We need the outer wall round the foot of a six-sided countertop case. It hides the mains parts and joins the clear body to the base.

Datum: centre of the band's lower edge, front face towards -y. The band ends 70 mm up, level with the door sill. Inside it sit a hexagonal deck, 233.6 mm across flats with 4 mm corner radii, from 50 to 56 mm up, and above that the body, also 233.6 mm across flats. Allow a 0.2 mm bond line. Both are in place before the band goes on.

In front, two snap-in rockers need 11.2 × 28.2 mm openings, upright, centred at x = ±10.5, 23 mm up; they grip a 3 mm panel. At the rear, 28 mm up, go an M12 cord gland at x = 0 and a fuse holder with a 12 × 11 mm double-D at x = -35, flats upright.

Staff may lift the loaded case by this wall: 51 N. Indoors, dry. 1,000 a year.

The rockers set the thickness: 3 mm black acrylic, which also hides the wiring. The band is laser cut flat with all four openings, then heated only along six bend lines and folded round a form. Every opening lies on a flat, away from the heat.

Inside it measures 234 mm across flats, which leaves the 0.2 mm for cement. The inside corners have a 4 mm radius to follow the deck. Outside it is 240 mm across flats.

The ends meet in a 0.5 mm butt joint in the front face, at x = 37.5 to 38. Left open, the joint lets the band spring over the finished body; it is cemented last. It is 21 mm from the nearest rocker opening and well clear of the bend.

The gland's hole is 12.5 mm. The fuse holder's double-D gets 0.4 mm of play and keeps the holder from turning. Lifting is no concern: 51 N over a 14 mm lap round the body is under 0.01 MPa.

CAD program (FreeCAD, mm):

```python
"""Base band."""

import math

import FreeCAD as App
import Part
from FreeCAD import Vector

T = 3                       # thickness of the sheet
BEND_R = 4                  # inside radius of the line bends; the flats between them are never heated
SEAM = 0.5                  # butt joint of a bent wall; takes up the error of its length, and is filled with cement
CUT_PLAY = 0.4              # of a laser-cut hole round a bought part
BAND_A, BAND_H = 120, 70
FOOT_H = 10
SEAM_X = 38                 # the seam's edge nearer the corner
SWITCH_W, SWITCH_H = 11.2, 28.2     # the standard 28 x 11 cut-out of a narrow rocker, at its upper limit
SWITCH_PITCH = 21
SWITCH_Z = 33
INLET_Z = 38
INLET_D = 12
INLET_HOLE = 12.5
FUSE_X = -35
FUSE_FLATS = 11                 # the holder's 12 x 11 double-D keeps it from turning
SWITCH_XS = [side * SWITCH_PITCH / 2 for side in (-1, 1)]


def hexagon(apothem, height, corner=BEND_R):
    r = apothem / math.cos(math.pi / 6)
    points = [
        Vector(r * math.cos(i * math.pi / 3), r * math.sin(i * math.pi / 3), 0)
        for i in range(6)
    ]
    prism = Part.Face(Part.makePolygon(points + points[:1])).extrude(Vector(0, 0, height))
    uprights = [e for e in prism.Edges if e.BoundBox.ZLength > height / 2]
    return prism.makeFillet(corner, uprights)


def bent_wall(apothem, height, seam_x):
    """A sheet bent round six corners, its ends butted in the front face."""
    seam = Part.makeBox(SEAM, 4 * T, height, Vector(seam_x - SEAM, -apothem - 2 * T, 0))
    return (
        hexagon(apothem, height, BEND_R + T)
        .cut(hexagon(apothem - T, height))
        .cut(seam)
    )


def double_d(d, flats, length, play=0):
    width = flats + play
    barrel = Part.makeCylinder((d + play) / 2, length, Vector(0, 0, 0), Vector(0, 1, 0))
    return barrel.common(Part.makeBox(width, length, 2 * d, Vector(-width / 2, 0, -d)))


switches = [
    Part.makeBox(
        SWITCH_W, BAND_A, SWITCH_H,
        Vector(x - SWITCH_W / 2, -BAND_A, SWITCH_Z - FOOT_H - SWITCH_H / 2),
    )
    for x in SWITCH_XS
]

# in the rear face
inlet = Part.makeCylinder(
    INLET_HOLE / 2, BAND_A, Vector(0, 0, INLET_Z - FOOT_H), Vector(0, 1, 0)
)
fuse = double_d(INLET_D, FUSE_FLATS, BAND_A, CUT_PLAY).translated(
    Vector(FUSE_X, 0, INLET_Z - FOOT_H)
)

result = bent_wall(BAND_A, BAND_H, SEAM_X).cut(switches + [inlet, fuse])
Part.show(result)
```
